Drive wheel for a bought link track on a 1.2 kg indoor tank. Forty are needed yearly. z runs outward from the face that meets the drive hub.

- Track: 8 mm pitch; its tread stands 4 mm outside the pin line. The wheel's axis is 27 mm above the floor.
- Each link has a cross bar 2.6 mm wide with a round inner edge, 2.1 mm inside the pin line. The bars are free for teeth only at z = -0.4 to 3.8 and z = 30.7 to 33.6.
- Steel pins 1.5 mm thick join the links. They cross the inner of these two bands and end at z = 30.
- Guide horns at z = 10.6 and 22.1, 2.6 mm thick, reach in to 16 mm from the axis.
- Hub: 12 mm shoulder at z = 0, with an oblong spigot 10.7 × 6.7 mm, 6 mm high, and an M4 thread in it. An M4 × 12 screw with 7 mm head and 9 mm washer comes from outside.
- Torque up to 0.65 N m.

Axle height less tread leaves a pitch radius of 23 mm. Eighteen teeth at 8 mm give 4 / sin 10° = 23.04 mm, so eighteen it is.

The track offers its bars in two narrow bands. I therefore use two toothed rims, 3.6 mm thick inside and 2.8 mm outside, on a waist of 11 mm radius. The inner rim stops at 22 mm radius, 0.3 mm short of the pins; the outer one lies beyond their ends and reaches 24 mm. The waist passes 5 mm under the horns, and 6 mm fillets carry it into the rims. Tooth gaps have 1.5 mm seats for the bars' round edges and flanks that open outward at 30 degrees to the radius.

At stall the pull is 0.65 / 0.023 = 28 N, light enough for printed PA12, which forms both rims in one piece without cutters.

An 11 × 7 mm pocket, 6.3 mm deep, takes the spigot with 0.3 mm play. Beyond it a 4.7 mm web takes the screw's clamp. A 12 mm well sinks head and washer.

CAD program (build123d, mm):

```python
"""Sprocket. Two toothed rims on a waist that clears the horns; z = 0 faces the hub."""

import math
from build123d import *

TEETH = 18
M4_CLEAR = 4.5
SPIGOT_L = 11
SPIGOT_W = 7
SPROCKET_L = 33.5
INNER_RIM_R, INNER_RIM_T, OUTER_RIM_R, OUTER_RIM_T = 22, 3.6, 24, 2.8
WAIST_R, WAIST_BLEND = 11, 6
TOOTH_SEAT_R, TOOTH_SEAT_AT, TOOTH_FLANK = 1.5, 22, 30
SPROCKET_WEB, SPROCKET_WELL_D, POCKET_DEPTH = 11, 12, 6.3
LEAD_IN = 0.3
BASE = (Align.CENTER, Align.CENTER, Align.MIN)
CUT = Mode.SUBTRACT


def posts(d, points, z0, z1, mode=Mode.ADD):
    """Upright cylinders, or holes, at several points."""
    with Locations(*[(x, y, z0) for x, y in points]):
        Cylinder(d / 2, z1 - z0, align=BASE, mode=mode)


def tooth_gap():
    """Where the flank of a gap on +x leaves its seat, and its way outward."""
    a = math.radians(TOOTH_FLANK)
    return (TOOTH_SEAT_AT - TOOTH_SEAT_R * math.sin(a), TOOTH_SEAT_R * math.cos(a)), (math.cos(a), math.sin(a))


def cut_teeth(z0, z1):
    """The gaps that take the track's grousers."""
    (x, y), (dx, dy) = tooth_gap()
    with BuildSketch() as gap:
        with Locations((TOOTH_SEAT_AT, 0)):
            Circle(TOOTH_SEAT_R)
        Polygon((x, -y), (x + 5 * dx, -y - 5 * dy), (x + 5 * dx, y + 5 * dy), (x, y), align=None)
    with BuildSketch(Plane.XY.offset(z0)) as gaps:
        with PolarLocations(0, TEETH):
            add(gap.sketch)
    extrude(gaps.sketch, z1 - z0, mode=CUT)


shoulder = SPROCKET_L - OUTER_RIM_T
with BuildPart() as sprocket:
    with BuildSketch(Plane.XZ) as profile:
        Polygon((0, 0), (INNER_RIM_R, 0), (INNER_RIM_R, INNER_RIM_T), (WAIST_R, INNER_RIM_T), (WAIST_R, shoulder),
                (OUTER_RIM_R, shoulder), (OUTER_RIM_R, SPROCKET_L), (0, SPROCKET_L), align=None)
        fillet(profile.vertices().filter_by(lambda v: abs(v.X - WAIST_R) < 0.01), WAIST_BLEND)
    revolve(axis=Axis.Z)
    cut_teeth(0, SPROCKET_L)
    with BuildSketch():
        SlotOverall(SPIGOT_L, SPIGOT_W)
    extrude(amount=POCKET_DEPTH, mode=CUT)
    posts(M4_CLEAR, [(0, 0)], 0, SPROCKET_L, CUT)
    posts(SPROCKET_WELL_D, [(0, 0)], SPROCKET_WEB, SPROCKET_L, CUT)
    chamfer(sprocket.faces().sort_by(Axis.Z)[0].inner_wires()[0].edges(), LEAD_IN)

result = sprocket.part
```
